- Job: hold a piece of filter cloth over a drain inside a pool cleaner's tub, so that water leaves and dirt stays when the cleaner is lifted out.
- Datum: centre of the drain, on the tub's inner floor, which is ASA.
- The drain is 14 mm (x) by 34 mm (y).
- A locating ring stands 1 mm high on the floor round the drain. Outside it measures 24.6 x 39.1 mm, and its centre is at x = -2.75.
- Two rubber studs at x = -11.5, y = ±10 rise 3 mm and must stay free.
- Cloth: woven polyester, 180 microns, 0.3 mm thick.
- The joint to the floor must be dirt-tight and permanent. Pool water, handling while rinsing.
- 60,000 pieces a year are needed.

A low box with a cloth roof does this. It is moulded in ASA, the same as the floor, so its foot can be welded on all round, and the cloth is laid in the mould, which saves a separate fixing. Ultrasonic welding would join a flat foot to the flat floor only in patches, so dirt could pass. The foot therefore has a ridge all round, 0.4 mm high, 0.8 mm wide at its base and 0.1 mm at its tip, which melts first and closes the joint. Until it melts, the box stands 0.4 mm high, and the locating ring still reaches 0.6 mm into it.

The box is 28.5 x 43 mm outside with 1.8 mm walls, so it drops over the locating ring with 0.15 mm of play a side. The cloth lies 3.7 mm above the floor, 0.7 mm over the studs. Its edge runs 0.8 mm into the wall and a further 1.5 mm under a ledge, and the melt locks it there.

One bar, 2.4 mm wide, crosses the middle and halves the cloth's longer span. The two windows together have about 750 mm², half as much again as the drain, but the threads block most of it. If they are 0.15 mm thick, half the cloth's thickness, (0.18 / 0.33)² = 30% is open, or about 220 mm². That is under half of the drain, so the cloth sets how fast the water leaves. The windows widen upward by 2° and the outside has 1° of draft, so the part leaves a plain two-part mould.

CAD program (build123d, mm):

```python
"""Drain screen. Moulded on its mesh and welded over a drain, so that the dirt stays in when the cleaner is lifted out. z = 0 is the cloth's underside, 3.7 mm above the tub's floor"""

import math
from build123d import *

MESH_T = 0.3
SCREEN, SCREEN_WALL, SCREEN_HIGH, SCREEN_LEDGE = (-17, 11.5, -21.5, 21.5), 1.8, 3.7, 1.5  # from x to x, from y to y, about the drain's centre
RIDGE, RIDGE_HIGH, RIDGE_LEAN = 0.8, 0.4, 41  # width at the base, height, and lean of the flanks in degrees, which leaves a tip 0.1 wide


def slope(degrees):
    return math.tan(math.radians(degrees))


def four(x, y):
    return [(x, y), (-x, y), (-x, -y), (x, -y)]


def rect(long, wide, at=(0, 0)):
    return [(at[0] + x, at[1] + y) for x, y in four(long / 2, wide / 2)]


def between(x0, x1, y0, y1):
    return [(x1, y1), (x0, y1), (x0, y0), (x1, y0)]


def outline(corners, z=0, r=0, grow=0):
    """A closed outline, anticlockwise through corners (x, y) or (x, y, radius), moved outward by grow."""
    points, ends = [complex(*c[:2]) for c in corners], []
    for k, corner in enumerate(corners):
        into, out = (way / abs(way) for way in (points[k] - points[k - 1], points[(k + 1) % len(points)] - points[k]))
        bend = out / into
        half = math.atan2(bend.imag, bend.real) / 2
        middle, side = (into + out) / abs(into + out), math.copysign(1, half)
        tip = points[k] - 1j * middle * grow / math.cos(half)
        radius = corner[2] if len(corner) > 2 else r
        radius = radius and max(radius + side * grow, 0.3)
        back = radius * abs(math.tan(half))
        crest = tip + 1j * middle * side * radius * (1 / math.cos(half) - 1)
        ends.append([Vector(p.real, p.imag, z) for p in (tip - into * back, crest, tip + out * back)])
    edges = []
    for before, (start, crest, end) in zip(ends[-1:] + ends, ends):
        edges.append(Edge.make_line(before[2], start))
        if start != end:
            edges.append(Edge.make_three_point_arc(start, crest, end))
    return Wire(edges)


def slab(corners, z0, z1, draft=1, r=0, grow=0):
    """An outline at z0, drawn to z1 with draft."""
    if not draft:
        return Solid.extrude(Face(outline(corners, z0, r, grow)), (0, 0, z1 - z0))
    return Solid.make_loft([outline(corners, z0, r, grow), outline(corners, z1, r, grow - abs(z1 - z0) * slope(draft))], ruled=True)


def make_drain_mesh():
    """The filter's cloth, over a drain"""
    with BuildPart() as mesh:
        with BuildSketch():
            add(Face(outline(between(*SCREEN), r=4, grow=-1)))
        extrude(amount=MESH_T)
    return mesh.part


edge = between(*SCREEN)
with BuildPart() as window:
    add(slab(edge, 0, SCREEN_WALL + 1, -2, r=4, grow=-SCREEN_WALL - SCREEN_LEDGE))
    add(slab(rect(60, 2.4), -1, SCREEN_WALL + 2, 2), mode=Mode.SUBTRACT)
with BuildPart() as screen:
    add(slab(edge, -SCREEN_HIGH, SCREEN_WALL, 1, r=4))
    add([slab(edge, -SCREEN_HIGH, 0, 1, r=4, grow=-SCREEN_WALL), window.part, make_drain_mesh()], mode=Mode.SUBTRACT)
    # the ridge under the middle of the foot, which melts into the weld
    ridge, inside = (slab(edge, -SCREEN_HIGH, -SCREEN_HIGH - RIDGE_HIGH, side * RIDGE_LEAN, r=4, grow=(side * RIDGE - SCREEN_WALL) / 2) for side in (1, -1))
    add(ridge - inside)

result = screen.part
```
